A navigation lidar is levelled by four M5 set screws that push up from the plate it stands on, against the pull of its own four screws. The set screws would bite into the lidar's cast aluminium base. Something has to lie between. All places are from the lidar's axis.

- The base is 138 × 110 mm with 14 mm corners. Nothing should show beyond it.
- The lidar's screws are M5 × 20, 45 mm out in both directions. They pass through a 6 mm plate first, and their threads in the base are 13 mm deep. At least 8 mm must stay engaged.
- The set screws press at 30 mm lengthwise and 45 mm sideways.
- The lidar is raised by up to 2 mm.
- It's indoors and dry.
- 300 are wanted a year.

The set screws need a face harder than cast aluminium, and mild steel S235 is that at little cost. A flat laser-cut plate does the job, with no bends or threads.

The screw length limits the thickness. Of 20 mm, 6 go through the plate below, 8 must stay in the lidar, and up to 2 are used for levelling. That leaves 4 mm, and the plate is 4 mm thick. The lidar's base backs it over its whole area, so the set screws hardly bend it.

The outline copies the base, 138 × 110 mm with 14 mm corners, so the plate carries the base to its edges and nothing stands out. Four holes of 5.5 mm let the lidar's screws through. There are no holes at the set screws, whose tips need plain steel.

The part in OpenSCAD (millimetres):

```openscad
// Levelling plate.

$fn = 96;

LEVEL_T = 4;
LIDAR_BODY = [138, 110, 96];
LIDAR_SCREW = [45, 45];
CORNER_R = 14;
CLEAR_5 = 5.5;
eps = 0.01;

module centred(w, h, r) {
    offset(r = r)
        square([w - 2 * r, h - 2 * r], center = true);
}

module holes(u, v, d) {
    for (x = [-u, u], y = [-v, v])
        translate([x, y, -eps])
            cylinder(d = d, h = LEVEL_T + 2 * eps);
}

difference() {
    linear_extrude(height = LEVEL_T)
        centred(LIDAR_BODY[0], LIDAR_BODY[1], CORNER_R);
    holes(LIDAR_SCREW[0], LIDAR_SCREW[1], CLEAR_5);
}
```
